- Closes a hand hole through which fitters add balance plates inside a hollow machine column.
- The hole is 140 mm in diameter, 2.1 m above the floor, in a flat steel wall 10 mm thick. The flat is 300 mm wide, and the hole lies in its middle.
- A counterweight passes up and down inside; its balance plates come within 10 mm of the wall's inner face. Nothing may reach into its path.
- The hatch carries no load. It keeps hands and welding dust out, indoors.
- It comes off with one hand tool whenever the welding head is changed, and is handled from a ladder.
- 24 a year.

With no load and no water to keep out, a flat disc on the outside will do. It is laser-cut from 3 mm S235 and painted.

At 194 mm it overlaps the hole by 27 mm all round and stays inside the flat. Four 6.6 mm holes on a 170 mm circle take M6 screws into the wall. The circle leaves 12 mm of steel between each thread and the hand hole, and about 9 mm between each clearance hole and the disc's edge.

An M6 x 12 screw reaches 9 mm past a 3 mm disc. It ends inside the 10 mm wall, so no screw can touch the moving weight. The disc has no top or bottom and weighs well under 1 kg, which suits work on a ladder.

CAD program (FreeCAD, mm):

```python
"""Hatch."""

import math
import FreeCAD as App
import Part
from FreeCAD import Vector

CLEAR = {4: 4.5, 5: 5.5, 6: 6.6, 8: 9, 10: 11, 12: 13.5, 16: 17.5}
HATCH_D = 194
HATCH_T = 3
HATCH_CIRCLE = 170
HATCH_SCREWS = 4


def polar(radius, angle):
    return radius * math.cos(math.radians(angle)), radius * math.sin(math.radians(angle))


def bolt_circle(d, count, start=0):
    return [polar(d / 2, start + 360 * k / count) for k in range(count)]


def pierce(shape, d, points, depth):
    """Round holes up from the XY plane."""
    return shape.cut([Part.makeCylinder(d / 2, depth, Vector(x, y, 0)) for x, y in points])


hatch = Part.makeCylinder(HATCH_D / 2, HATCH_T)
hatch = pierce(hatch, CLEAR[6], bolt_circle(HATCH_CIRCLE, HATCH_SCREWS), HATCH_T)

result = hatch
Part.show(result)
```
